Design the pressure housing of a small double-acting air cylinder. Distances run back from its front face, along the bore.

- The piston seal runs in a 12 mm bore, its middle between 11.5 and 41.5 mm. The rear stop is a flat floor at 44.5 mm.
- A collar enters from the front: 12.94 mm across, then 11.94 mm from 4.9 mm on, with a 20 degree cone between. Its O-ring lies at 5.3 to 6.6 mm, its end at 8.5 mm.
- A snap ring holds it, in a groove 13.6 x 1.15 mm starting at 1.5 mm.
- Free seals measure up to 12.5 mm and must enter undamaged.
- M5 hose fittings on top at 7.5 and 42 mm reach 3.4 mm in. Each seals on the top face with a gasket, whose bead is 5.4 mm across inside.
- M4 screws on a 15.5 mm square, at both ends.
- Grooves for 4 mm round switches.
- Proof pressure 1.5 MPa; end blows of about 600 N.
- At most 28 mm wide. 4,000 a year.

Switch grooves along the whole length suit an extrusion, so I draw a 25 mm square profile in 6063-T6, with its corners trimmed to a 32 mm circle. It is sawn and faced to 47 mm, which leaves a rear wall of 2 mm under a shallow recess. Between groove and bore, the thinnest wall under pressure is 1.1 mm, at the front relief, loaded to 1.5 × 6.3 / 1.1 = 8.6 MPa at proof.

Seat and bore are turned in one chucking, so the collar lines up with the piston. A 13 mm seat lets the free seals pass the ring groove, and a 20 degree cone then closes them into the bore and stops the collar.

The ports are blind. A 1.2 mm passage leads from each, set toward the rear: at 8.5 mm and 43.4 mm, both outside the seal's stroke. The front one opens into a 12.6 mm relief, so the entering seal meets no edge. Honing comes after drilling, then hard anodising for wear.

CAD program (CadQuery, mm):

```python
"""Body. Origin: the middle of the front face; the bore runs along +x and the ports look up."""

import math
import cadquery as cq

M4, M4_PITCH = 4, 0.7
M5, M5_PITCH = 5, 0.8
LEAD_IN = 0.3  # chamfer of mouths and ends
RAMP = 30  # degrees, the default of ramp_length; every call here gives BORE_RAMP instead
BORE_RAMP = 20  # degrees, of the cones that close a seal down into the bore
BORE = 12  # honed; H9 and Ra 0.4 once it is hard anodised
STROKE = 30
BODY_W = 25
BODY_L = 17 + STROKE
BODY_DIAGONAL = 32
SWITCH_AT, SWITCH_D, SWITCH_MOUTH = 9.5, 4.2, 3  # grooves for 4 mm round position switches
SWITCH_NECK_R = 0.4
MOUNT_PITCH = 15.5
MOUNT_CORE = M4 - M4_PITCH  # runs through, and passes an M3 screw
MOUNT_CBORE_D, MOUNT_CBORE_L = 6.5, 4  # at both ends
MOUNT_THREAD_L = 7.5  # 7 usable
SEAT_D, SEAT_L = 13, 3.4  # wider than the free seals; a cone runs from it into the bore, and stops the collar
RING_AT, RING_GROOVE_D, RING_GROOVE_W = 1.5, 13.6, 1.15  # groove to JIS B 2804 for a 13 mm bore
RELIEF_D, RELIEF_W = 12.6, 1.4  # the front passage opens into it, clear of the piston seal on its way in
BORE_L = BODY_L - 2.5  # the rear wall is part of the body
BORE_END_R = 0.3  # where the bore meets the rear wall
RECESS_L, RECESS_PAD_D, RECESS_PAD_H = 0.5, 4, 0.3  # in the rear face
FRONT_PORT, REAR_PORT = 7.5, BODY_L - 5  # M5 x 0.8 ports
PORT_CORE = M5 - M5_PITCH
PORT_SINK_D = 5.2  # stays inside the gasket's bead
PORT_THREAD_L, PORT_L = 4.6, 5.8  # as deep as the wall over the relief allows
PASSAGE_D = 1.2  # from each port into the bore
FRONT_PASSAGE, REAR_PASSAGE = FRONT_PORT + 1, REAR_PORT + 1.4  # both lie beyond the piston seal's stroke


def ramp_length(rise, angle=RAMP):
    return rise / math.tan(math.radians(angle))


def cone_at(diameter):
    """Where the cone between seat and bore has that diameter."""
    return SEAT_L + ramp_length((SEAT_D - diameter) / 2, BORE_RAMP)


def body_section():
    """The extruded profile, with a switch groove in each side and in the underside."""
    grooves = cq.Workplane("YZ").polarArray(SWITCH_AT, 180, 180, 3).circle(SWITCH_D / 2).extrude(BODY_L)
    mouths = (
        cq.Workplane("YZ")
        .polarArray(SWITCH_AT + SWITCH_D / 2, 180, 180, 3)
        .rect(SWITCH_D, SWITCH_MOUTH)
        .extrude(BODY_L)
    )
    return (
        cq.Workplane("YZ")
        .rect(BODY_W, BODY_W)
        .extrude(BODY_L)
        .intersect(cq.Workplane("YZ").circle(BODY_DIAGONAL / 2).extrude(BODY_L))
        .cut(grooves)
        .cut(mouths)
        .edges("|X")
        .filter(lambda e: math.hypot(e.Center().y, e.Center().z) < BODY_W / 2)
        .fillet(SWITCH_NECK_R)
    )


def bore_outline():
    """Distance and diameter along the mouth, the collar's seat, the cone, the relief and the blind bore."""
    near, far = FRONT_PASSAGE - RELIEF_W / 2, FRONT_PASSAGE + RELIEF_W / 2
    flank = ramp_length((RELIEF_D - BORE) / 2, BORE_RAMP)
    return [(0, SEAT_D + 2 * LEAD_IN), (LEAD_IN, SEAT_D), (SEAT_L, SEAT_D), (cone_at(BORE), BORE),
            (near - flank, BORE), (near, RELIEF_D), (far, RELIEF_D), (far + flank, BORE), (BORE_L, BORE)]


def turned_hole(outline):
    """A hole down from the origin, from the radius and height of each corner."""
    return cq.Workplane("XZ").polyline(outline).close().revolve(360, (0, 0), (0, 1)).val()


front = cq.Plane((0, 0, 0), (0, 1, 0), (-1, 0, 0))
rear = cq.Plane((BODY_L, 0, 0), (0, 1, 0), (1, 0, 0))
top = cq.Plane((0, 0, BODY_W / 2), (1, 0, 0), (0, 0, 1))

# the bore, and the snap ring's groove
bore = (
    cq.Workplane("XY")
    .polyline([(0, 0)] + [(x, diameter / 2) for x, diameter in bore_outline()] + [(BORE_L, 0)])
    .close()
    .revolve(360, (0, 0), (1, 0))
    .edges(">X")
    .fillet(BORE_END_R)
)
ring_groove = cq.Workplane("YZ", origin=(RING_AT, 0, 0)).circle(RING_GROOVE_D / 2).extrude(RING_GROOVE_W)
body = body_section().cut(bore).cut(ring_groove)

# the recess in the rear face, and its pad
body = body.cut(cq.Workplane(rear).circle(BORE / 2).extrude(-RECESS_L))
body = body.union(
    cq.Workplane(rear).workplane(offset=-RECESS_L).circle(RECESS_PAD_D / 2).extrude(RECESS_PAD_H)
)

# the mounting holes, counterbored and threaded from both ends
body = body.cut(
    cq.Workplane("YZ").rarray(MOUNT_PITCH, MOUNT_PITCH, 2, 2).circle(MOUNT_CORE / 2).extrude(BODY_L)
)
mount = turned_hole([
    (0, 0),
    (MOUNT_CBORE_D / 2 + LEAD_IN, 0),
    (MOUNT_CBORE_D / 2, -LEAD_IN),
    (MOUNT_CBORE_D / 2, -MOUNT_CBORE_L),
    (M4 / 2 + LEAD_IN / 2, -MOUNT_CBORE_L),
    (M4 / 2, -MOUNT_CBORE_L - LEAD_IN / 2),
    (M4 / 2, -MOUNT_CBORE_L - MOUNT_THREAD_L),
    (0, -MOUNT_CBORE_L - MOUNT_THREAD_L),
])
for face in (front, rear):
    body = body.cut(
        cq.Workplane(face)
        .rarray(MOUNT_PITCH, MOUNT_PITCH, 2, 2)
        .eachpoint(lambda loc: mount.moved(loc), True)
    )

# the ports, and their passages into the bore
port = turned_hole([
    (0, 0),
    (PORT_SINK_D / 2, 0),
    (M5 / 2, -(PORT_SINK_D - M5) / 2),
    (M5 / 2, -PORT_THREAD_L),
    (PORT_CORE / 2, -PORT_THREAD_L),
    (PORT_CORE / 2, -PORT_L),
    (0, -PORT_L),
])
body = body.cut(
    cq.Workplane(top)
    .pushPoints([(FRONT_PORT, 0), (REAR_PORT, 0)])
    .eachpoint(lambda loc: port.moved(loc), True)
)
body = body.cut(
    cq.Workplane(top)
    .pushPoints([(FRONT_PASSAGE, 0), (REAR_PASSAGE, 0)])
    .circle(PASSAGE_D / 2)
    .extrude(-BODY_W / 2)
)

result = body
```
